One of two shafts on which a scanner cradle tilts, this one is driven by a belt. The datum is the cradle's outer face: its wall is 4 mm thick, with a 12 mm hole and four countersunk M4 screws on a 14 mm radius that reach 6 mm beyond the face. Outward along the shaft, all with 12 mm bores, follow the bearing's ring from 35.5 to 57.5, a spacer, a stop cam from 72 to 90, an encoder hub, and the pulley from 105.5 to 127.5; cam and pulley each take a 4 x 4 x 16 key. A cover's inner face is at 132.5. The belt runs at 122, pulls with up to 200 N and passes 7 N m. Condensation and cold are usual. Three a year.

The belt hangs well outside the bearing, so bending decides. At the bearing's edge 200 N x 64.5 mm on a 12 mm shaft gives 76 MPa; at the start of the cam's keyway 200 x 49 mm on the weakened section gives about 74. Stainless 303 yields at roughly 240 MPa, bears the damp uncoated and turns well.

- **Flange:** 38 across and 6 thick, tapped M4 for the full reach of the screws.
- **Pilot:** 3.5 mm long in the 4 mm wall, so it centres the shaft and stays flush inside.
- **Neck:** 16 mm as far as 35, which leaves 0.5 mm to the bearing's ring.
- **Seat:** 11.98 mm from there to the end at 128, so every part slides on from outside.
- **Keyways:** both milled on the same side, 2.5 mm deep, centred at 81 and 116.

The model, in CadQuery:

```python
"""Left stub shaft. Keyed for the cam and the pulley."""

import cadquery as cq

LEAD_IN = 0.5
TILT_SHAFT_D = 12
UPRIGHT_W = 25
UPRIGHT_Y = 193.5
PILLOW_COLLAR = 16
DRIVE_Y = UPRIGHT_Y + UPRIGHT_W / 2
CRADLE_W = 284
STUB_FLANGE_D, STUB_FLANGE_T, STUB_NECK_D, STUB_SCREW_R, STUB_PILOT = 38, 6, 16, 14, 3.5
STUB_NECK = UPRIGHT_Y - PILLOW_COLLAR - 0.5 - CRADLE_W / 2
STUB_OUT = DRIVE_Y - CRADLE_W / 2  # from the flange's face on the cradle to the zero from which CAM_Z and TILT_KEY_ZS count
LONG_STUB_L = STUB_OUT + 64
CAM_Z = 8
CAM_H = 18
TILT_KEY_W = 4
TILT_KEY_L = 16
TILT_KEY_FLOOR = 3.5
TILT_KEY_ZS = (CAM_Z + CAM_H / 2, 52)
CENTRE_HOLE_D = 4

pilot = (
    cq.Workplane("XY")
    .circle((TILT_SHAFT_D - 0.03) / 2)
    .extrude(-STUB_PILOT)
    .faces("<Z")
    .chamfer(LEAD_IN)
)
flange = (
    cq.Workplane("XY")
    .circle(STUB_FLANGE_D / 2)
    .extrude(STUB_FLANGE_T)
    .edges("%CIRCLE")
    .chamfer(LEAD_IN)
    .faces(">Z")
    .workplane()
    .polarArray(STUB_SCREW_R, 45, 360, 4)
    .hole(4)
)
neck = (
    cq.Workplane("XY", origin=(0, 0, STUB_FLANGE_T))
    .circle(STUB_NECK_D / 2)
    .extrude(STUB_NECK - STUB_FLANGE_T)
    .faces(">Z")
    .chamfer(LEAD_IN)
)
journal = (
    cq.Workplane("XY", origin=(0, 0, STUB_NECK))
    .circle((TILT_SHAFT_D - 0.02) / 2)
    .extrude(LONG_STUB_L - STUB_NECK)
    .faces(">Z")
    .chamfer(LEAD_IN)
)

centre_hole = (
    cq.Workplane("XZ")
    .polyline([(0, LONG_STUB_L), (CENTRE_HOLE_D / 2, LONG_STUB_L), (0, LONG_STUB_L - CENTRE_HOLE_D / 2)])
    .close()
    .revolve(360, (0, 0), (0, 1))
)
keyways = (
    cq.Workplane("YZ", origin=(TILT_KEY_FLOOR, 0, STUB_OUT))
    .pushPoints([(0, z) for z in TILT_KEY_ZS])
    .slot2D(TILT_KEY_L, TILT_KEY_W, 90)
    .extrude(TILT_SHAFT_D - TILT_KEY_FLOOR)
)

result = flange.union(pilot).union(neck).union(journal).cut(centre_hole).cut(keyways)
```
